- Passes a range spring's force to the metal foil, under 0.2 mm thick, of a gas regulator, and limits how far the foil moves.
- Datum: the foil's front face, z = 0, forward positive. The foil is flat over its middle 25 mm; folds start outside that.
- A fixed ring round the part has a 29.2 mm bore, and its front face lies at z = 3.5.
- The bonnet has a 35 mm recess that ends in a ledge at z = 6.3, open inside 31.5 mm.
- The spring sits at z = 6.05. It is 20 mm inside and 29 mm outside, and gives up to 880 N.
- Travel from rest: 0.55 mm back onto the ring, 0.25 mm forward onto the ledge.
- With the spring slack, 15 bar on the foil can lift the part with up to 1.66 kN.
- The foil must not be creased or cut.
- Dry side, no process gas; 420 a year.

This plate carries force one way and acts as a stop both ways, while resting on foil less than 0.2 mm thick. It is turned from stainless 304 bar and tumbled, which rounds the edge that the foil lies on.

The foot is 29 mm across, with 0.1 mm of play a side in the ring. Only its middle 20 mm is flat, which puts 880 / 314 = 2.8 MPa on the foil. From there it falls away by 0.1 mm to the edge, so the foil bends gradually where its folds begin.

A 34 mm flange, 2 mm thick, lies from z = 4.05 to 6.05. That gives the 0.55 mm to the ring and 0.25 mm to the ledge. Lifted by 1,660 N, with 1.9 mm of overhang, it bends at 1,660 / (π × 29) × 1.9 / (2² / 6) = 52 MPa.

A 19.4 mm spigot, 4 mm high, keeps the spring central even when it is slack.

The part in build123d (millimetres):

```python
"""Spring plate. Its foot backs the diaphragm, and falls away toward its edge so that the foil doesn't kink.

Here z = 0 is the face that the spring sits on, 6.05 mm in front of the foil; Z points forward."""

from types import SimpleNamespace as Sizes
from build123d import *

REG = Sizes(shoulder=13, thread_from=15.5, thread_to=25, floor=24, land=28, well=14, well_floor=-3.5, guide=3.6, way=6.5, outlet=6, outlet_y=14,
            port_floor=10, bore=30.5, recess=35, lead=0.5, ceiling=78, vent=2, vent_z=56, folds=2)
SLIP_RING = Sizes(t=3.5, ramp=3, wall=1.1, skirt=2, play=0.1)
POPPET = Sizes(nose=3, head=10, cone=120, under=11, stem=3.5, end=-9, gap=0.05, stroke=0.5, travel=1)
SPRING_PLATE = Sizes(d=34, t=2, foot=29, flat=20, crown=0.1, play=0.2, lift=0.25, drop=POPPET.gap + POPPET.stroke)  # lift and the poppet's gap to the foil leave 0.3 for the regulator's valve seat to bed
SPRING_SPIGOT = Sizes(d=19.4, h=4)
SLIP_RING_TOP = REG.land + SLIP_RING.t
SPRING_Z = SLIP_RING_TOP + SPRING_PLATE.drop + SPRING_PLATE.t


def barrel(d, z0, z1, mode=Mode.ADD):
    with Locations((0, 0, (z0 + z1) / 2)):
        Cylinder(d / 2, abs(z1 - z0), mode=mode)


def taper(d0, z0, d1, z1, mode=Mode.ADD):
    (low, d_low), (high, d_high) = sorted([(z0, d0), (z1, d1)])
    with Locations((0, 0, (low + high) / 2)):
        Cone(d_low / 2, d_high / 2, high - low, mode=mode)


size, face = SPRING_PLATE, REG.land - SPRING_Z
with BuildPart() as plate:
    taper(size.flat, face, size.foot, face + size.crown)
    barrel(size.foot, face + size.crown, 0)
    barrel(size.d, -size.t, 0)
    barrel(SPRING_SPIGOT.d, 0, SPRING_SPIGOT.h)
    chamfer(plate.edges().sort_by(Axis.Z)[-1], 0.5)

result = plate.part
```
